This joint ties a drone's boom, cross beam and folding arm; 200 a year, outdoors. Origin where the axes cross: x outboard, y to the motor, z up.

- Boom: carbon tube, 35 mm, from −y, ends at y −10.
- Beam: carbon tube, 20 wide, 30 high, corners 4.5, ends at x −22. Leads that need a clear way of 14 mm come through it into the arm.
- Arm: its 39 mm round face butts at y 25. A tongue, 14 high with a 1.5 mm rubber washer on each side, squeezed to 1.2 mm to hold the folded arm by drag, turns on a vertical 6 m6 pin at (−27, 40). Folded by 82°, its toe lands at x −37, y 32.5.
- Lock lever: 18.4 mm between its cheeks, on a 4.97 mm pin at (26, −24). Its spring, 5.6 mm, pushes outboard from x 19 at y −11. Its sprung catch, 5.35 mm, slides upward at (26, 0).

Hinge and lever each pull with up to 790 N; the boom bends with 30 N m.

Both tubes are carbon, so I bond them in sockets with 0.1 mm of glue all round, 35 and 36 mm deep. Two rivet holes through the beam's socket give that bond a second path. Walls of 1.9 mm are ample: 30 N m on the 39 mm sleeve gives about 15 MPa.

The fork is 28 mm high with a 16.4 mm gap for tongue and washers. Its cheeks are 5.8 mm thick, and 790 N loads them beside the pin to about 9 MPa. The pin presses into a 5.98 mm bore. The fork's floor at y 32.5 is the stop for the folded arm.

Outboard, a rail 18 mm high carries the lever's pin, spring and catch. The catch's bore is blind at the top and open below, so water drains out.

A 16 mm bore joins beam and boom for the leads and leaves room for a liner. I mill it in one piece from 7075-T6 bar in five set-ups and anodise it.

The part in build123d (millimetres):

```python
"""Boom tee."""

import math
from build123d import *

BOOM_D = 35
BEAM_W = 20
BEAM_H = 30
BEAM_R = 4.5
BOND = 0.1  # glue line in the sockets: toughened epoxy on a glass scrim, which keeps the carbon off the metal
RIVET_HOLE = 3.3
BRANCH_RIVET_X = -49
BOOM_SOCKET, BEAM_SOCKET = BOOM_D + 2 * BOND, (BEAM_W + 2 * BOND, BEAM_H + 2 * BOND, BEAM_R + BOND)
LEAD_IN, PIN_LEAD_IN = 0.5, 0.8
CABLE_WAY = 16
SLEEVE_D, SLEEVE_BORE = 39, 31
TEE_START, TEE_SOCKET, JOINT_Y = -45, 35, 25
BRANCH_X, BRANCH_W, BRANCH_H, BRANCH_DEEP = -58, 24, 34, 36
BLEND = 8.2  # where lugs run into a sleeve
HINGE_X = -27
HINGE_Y = 40
HINGE_R = 7
HINGE_PIN = 6
HINGE_BORE = HINGE_PIN - 0.02  # holds the m6 pin by 0.012 to 0.032
FORK_H = 28
FORK_GAP = 16.4
FORK_FLOOR = 7.5
TOE_X = -11
RAIL_H, RAIL_X, RAIL_START = 18, 30, -36
LEVER_X = 26
PIVOT_Y = -24
CAM_BORE = 5
SPRING_Y = -11
SPRING_FLOOR = 19
SPRING_HOLE = 6
CATCH_Y = 0
CATCH_BORE = 5.5
CATCH_TOP = 6
CUT = Mode.SUBTRACT


def across(y):
    """Sketch plane for (x, z) sections at y; its normal points to -y."""
    return Plane.XZ.offset(-y)


def span(xs, ys, zs):
    (x0, x1), (y0, y1), (z0, z1) = sorted(xs), sorted(ys), sorted(zs)
    return Solid.make_box(x1 - x0, y1 - y0, z1 - z0, Plane((x0, y0, z0)))


def rod(at, way, d, length):
    return Solid.make_cylinder(d / 2, length, Plane(origin=at, z_dir=way))


def cone(at, way, d):
    """A 90 degree countersink or lead-in, d across at its mouth."""
    return Solid.make_cone(d / 2, 0, d / 2, Plane(origin=at, z_dir=way))


def lugged(d, lugs, radius):
    """Section of a sleeve with lugs (reach along x, height), blended into it."""
    with BuildSketch() as section:
        Circle(d / 2)
        for reach, height in lugs:
            with Locations((reach / 2, 0)):
                Rectangle(abs(reach), height)
        roots = [v for v in section.vertices() if abs(math.hypot(v.X, v.Y) - d / 2) < 1e-4 and abs(v.Y) > 1]
        for size in set(radius):
            signs = [math.copysign(1, lug[0]) for lug, r in zip(lugs, radius) if r == size]
            fillet([v for v in section.vertices() if any((Vector(v) - Vector(r)).length < 1e-4 for r in roots) and math.copysign(1, v.X) in signs], size)
    return section.sketch


FORK_OUT, FORK_IN, STOP_OUT = HINGE_X - HINGE_R, HINGE_X + HINGE_R, HINGE_X + TOE_X - 0.5
TEE_LAYERS = [(TEE_START, RAIL_START, []), (RAIL_START, -BRANCH_W / 2, [(RAIL_X, RAIL_H)]),
              (-BRANCH_W / 2, BRANCH_W / 2, [(RAIL_X, RAIL_H), (BRANCH_X, BRANCH_H)]), (BRANCH_W / 2, JOINT_Y, [(RAIL_X, RAIL_H), (STOP_OUT, FORK_H)])]


def fork_outline():
    with BuildSketch() as plan:
        with Locations((HINGE_X, (JOINT_Y + HINGE_Y) / 2)):
            Rectangle(2 * HINGE_R, HINGE_Y - JOINT_Y)
        with Locations((HINGE_X, HINGE_Y)):
            Circle(HINGE_R)
    return plan.sketch


with BuildPart() as tee:
    for start, end, lugs in TEE_LAYERS:
        extrude(across(end) * lugged(SLEEVE_D, lugs, [BLEND] * len(lugs)), amount=end - start, dir=(0, -1, 0))
    extrude(fork_outline(), amount=FORK_H / 2, both=True)
    add(span((STOP_OUT, FORK_IN), (JOINT_Y, HINGE_Y - FORK_FLOOR), (-FORK_H / 2, FORK_H / 2)))
    add([span((FORK_OUT - 1, FORK_IN + 1), (HINGE_Y - FORK_FLOOR, HINGE_Y + 10), (-FORK_GAP / 2, FORK_GAP / 2)),
         rod((HINGE_X, HINGE_Y, -FORK_H), (0, 0, 1), HINGE_BORE, 2 * FORK_H)], mode=CUT)
    add([rod((0, TEE_START, 0), (0, 1, 0), SLEEVE_BORE, JOINT_Y - TEE_START), rod((0, TEE_START, 0), (0, 1, 0), BOOM_SOCKET, TEE_SOCKET),
         cone((0, TEE_START, 0), (0, 1, 0), BOOM_SOCKET + LEAD_IN), cone((0, JOINT_Y, 0), (0, -1, 0), SLEEVE_BORE + 2 * LEAD_IN)], mode=CUT)
    with BuildSketch(Plane.YZ.offset(BRANCH_X)):
        RectangleRounded(*BEAM_SOCKET)
    extrude(amount=BRANCH_DEEP, mode=CUT)
    chamfer(tee.faces().sort_by(Axis.X)[0].inner_wires()[0].edges(), LEAD_IN)
    add([rod((BRANCH_X, 0, 0), (1, 0, 0), CABLE_WAY, -BRANCH_X), rod((LEVER_X, PIVOT_Y, -RAIL_H), (0, 0, 1), CAM_BORE, 2 * RAIL_H),
         rod((LEVER_X, CATCH_Y, CATCH_TOP), (0, 0, -1), CATCH_BORE, RAIL_H), rod((SPRING_FLOOR, SPRING_Y, 0), (1, 0, 0), SPRING_HOLE, RAIL_X),
         cone((HINGE_X, HINGE_Y, -FORK_H / 2), (0, 0, 1), HINGE_PIN + PIN_LEAD_IN), rod((BRANCH_RIVET_X, -BRANCH_W, 0), (0, 1, 0), RIVET_HOLE, 2 * BRANCH_W)], mode=CUT)

result = tee.part
```
